Each side of a small talking toy wears a round decoration that children change by hand, and this is its visible outside. Measured outward along its axis from the flat, raised seat on the body, which is 26 mm across and stands 0.2 mm above the side around it, an ABS carrier disc 24.4 mm across occupies 2.4 to 4.2 mm and must be joined to this part for good. To unlock, the whole decoration is pushed in by 0.5 mm and turned a quarter, without rubbing on the body. It must pass on a 70 N pull and a 1 N m twist at up to 50 °C, may stand 11 mm from the seat at most, and is needed 6,000 times a year.

Children grip this piece, so it is a smooth dome 28.6 mm across with a 5.3 mm edge radius. It is 7 mm high, and its top stands 7.4 mm from the seat. ABS is moulded to a glossy surface and bonds well to a disc of the same plastic.

The disc enters a 24.7 mm mouth and stops on a step. Glue round its edge covers π × 24.4 × 1.8 = 138 mm². The pull then shears it at 0.5 MPa, and the twist, 82 N at the edge, at 0.6 MPa.

The rim rests 0.4 mm clear of the seat. A push of 0.5 mm takes it 0.1 mm past the seat's face, which leaves 0.1 mm to the side around it. A 1 mm bevel therefore opens the mouth to 26.7 mm, which lets it pass over the 26 mm seat and turn there without rubbing. Inside, the dome is hollowed to about 2 mm to avoid sink marks. The wall thins to 1.1 mm at the step's outer corner, and the bevel leaves the rim 0.55 mm wide.

Once off the toy, the decoration is a choking hazard: at 28.6 mm across it fits wholly in the 31.7 mm cylinder that defines small parts. A dome too wide for that cylinder would reach at least 15.9 mm from its axis, and so over the microphone's hole in the body, which begins at 15.3 mm. The dome therefore stays small, and the toy is sold only for children of three and over, with that age and the small-parts warning on its package.

CAD program (build123d, mm):

```python
"""Pod cap. Z runs outward from the cap's rim, whose bevel passes over the seat when the pod is pushed."""

import math
from build123d import *

SIZE = 66
WALL = 2
DRAFT, RIB_DRAFT = 1, 0.7
PLAY = 0.15
POD_D, POD_T, POD_EDGE_R = 28.6, 7, 5.3
POD_WAIST, POD_TUCK = 1.3, 0.4  # the widest line, and how far the back edge turns in from it
SEAT_X = SIZE / 2 + 0.2
POD_X = SEAT_X + 0.4  # the cap rests clear of its seat
WASHER_FITTED = 2.4
DISC_D, DISC_T, DISC_SUNK = 24.4, 1.8, SEAT_X + WASHER_FITTED - POD_X


def lean(height, angle=RIB_DRAFT):
    return abs(height) * math.tan(math.radians(angle))


radius, mouth, step_z, bevel = POD_D / 2, DISC_D / 2 + PLAY, DISC_SUNK + DISC_T, 1
edge_centre = Vector(radius - POD_EDGE_R, POD_WAIST)
dome_start = edge_centre + Vector(0, POD_EDGE_R).rotate(Axis.Z, -5)
with BuildPart() as cap:
    with BuildSketch(Plane.XZ):
        with BuildLine():
            TangentArc((radius, POD_WAIST), (radius - POD_TUCK, 0), tangent=(0, -1))
            RadiusArc((radius, POD_WAIST), dome_start, -POD_EDGE_R)
            TangentArc((0, POD_T), dome_start, tangent=(1, 0))
            Polyline((radius - POD_TUCK, 0), (mouth + bevel, 0), (mouth + lean(step_z, DRAFT), bevel), (mouth, step_z), (mouth - 0.7, step_z))
            TangentArc((edge_centre.X - 0.8, POD_T - WALL - 0.2), (mouth - 0.7, step_z), tangent=(1, 0))
            Polyline((edge_centre.X - 0.8, POD_T - WALL - 0.2), (0, POD_T - WALL), (0, POD_T))
        make_face()
    revolve(axis=Axis.Z)

result = cap.part
```
